A child's toy needs a cover for its lithium pack that opens only with a screwdriver and never lets go of its screw. The opening in the 1.5 mm floor is 22.3 mm wide and 33.2 mm long, with a 7 mm wide slot running on behind it. Measured from the opening's front edge and the floor's outer face, an M2 thread stands 35.2 mm back and starts 8.6 mm up, above a bridge whose underside is 7.8 mm up. The pack's underside is 3.5 mm up; it must be held upward without rattle and have 1 mm to swell. We need 100,000 a year.

One screw is enough if the other end hooks in. The door is a 1.5 mm ABS plate of 22 × 31.5 mm, shorter than its opening, so it goes in and slides 1.4 mm forward until two 1 mm tabs lie on the floor's inner side.

A 6.6 mm wide lug runs back into the slot and rises to the bridge, so the screw clamps it against the bridge. The head sinks 1.8 mm into the lug, onto a 1.2 mm web. To keep the screw captive I use one with a 1.5 mm neck and a 4 mm clip. The clip runs in a 4.4 mm channel between two cheeks and has 4.3 mm of travel, enough for the thread to come free.

Two ribs 0.6 mm high locate a 3 mm foam pad. The pack squeezes it to 2 mm, which stops the rattle and leaves room to swell. The injection mould parts under the tabs.

The part in CadQuery (millimetres):

```python
"""Battery door. Slides forward until its two tabs lie on the floor, and is held by one captive screw, whose clip runs between two cheeks.

Y points forward and Z up into the toy. The floor's outer face lies at z = -12, and the opening's front edge at y = -10.25.
"""

import math
import cadquery as cq

DRAFT = 0.6
SLOPE = math.tan(math.radians(DRAFT))
WALL = 1.5
CASE_BOTTOM = -12.0
FLOOR = CASE_BOTTOM + WALL
CLEAR = 2.4
DOOR_X, DOOR_REAR, DOOR_FRONT = 11.0, -41.9, -10.4
DOOR_SCREW_Y = -45.4
DOOR_LUG = 3.3
DOOR_TAB_Z, DOOR_RIB_Z = FLOOR + 1, FLOOR + 0.6  # their tops
DOOR_HEAD_Z, DOOR_WEB, BRIDGE_Z = CASE_BOTTOM + 1.8, 1.2, -4.2
CLIP_D = 4.0


def rib(x0, x1, y0, y1, root, tip):
    """A drafted block that has its full size at z = root."""
    plane = cq.Plane(
        origin=((x0 + x1) / 2, (y0 + y1) / 2, root),
        xDir=(1, 0, 0),
        normal=(0, 0, 1 if tip > root else -1),
    )
    return cq.Workplane(plane).rect(abs(x1 - x0), abs(y1 - y0)).extrude(abs(tip - root), taper=DRAFT)


def post(x, y, d, root, tip):
    """A drafted round post that has the diameter d at z = root."""
    return (
        cq.Workplane("XZ", origin=(x, y, 0))
        .polyline([(0, root), (d / 2, root), (d / 2 - abs(tip - root) * SLOPE, tip), (0, tip)])
        .close()
        .revolve(360, (0, 0, 0), (0, 1, 0))
    )


lug, channel = (DOOR_SCREW_Y - 3.2, DOOR_SCREW_Y + 3.2), CLIP_D / 2 + 0.2

door = (
    cq.Workplane("XY", origin=(0, DOOR_REAR, CASE_BOTTOM))
    .box(2 * DOOR_X, DOOR_FRONT - DOOR_REAR, WALL, centered=(True, False, False))
    .union(
        cq.Workplane("XY", origin=(0, lug[0], CASE_BOTTOM))
        .box(2 * DOOR_LUG, DOOR_FRONT - lug[0], WALL, centered=(True, False, False))
    )
    .union(rib(-DOOR_LUG, DOOR_LUG, *lug, FLOOR, BRIDGE_Z))
    .cut(rib(-channel, channel, lug[0] - 1, lug[1] + 1, BRIDGE_Z + 0.1, DOOR_HEAD_Z + DOOR_WEB))
    .cut(post(0, DOOR_SCREW_Y, 4.5, CASE_BOTTOM - 0.1, DOOR_HEAD_Z))
    .cut(post(0, DOOR_SCREW_Y, CLEAR, CASE_BOTTOM, 0))
)

tab = [
    (DOOR_FRONT - 1.5, FLOOR - 0.1),
    (DOOR_FRONT, FLOOR - 0.1),
    (DOOR_FRONT, FLOOR),
    (DOOR_FRONT + 1.1, FLOOR),
    (DOOR_FRONT + 1.1, DOOR_TAB_Z),
    (DOOR_FRONT - 1.5, DOOR_TAB_Z),
]
for s in (1, -1):
    door = door.union(cq.Workplane("YZ", origin=(s * 3, 0, 0)).polyline(tab).close().extrude(s * 4))
    door = door.union(rib(s * 5, s * 6.1, DOOR_REAR + 2, DOOR_FRONT - 1, FLOOR - 0.1, DOOR_RIB_Z))

result = door
```
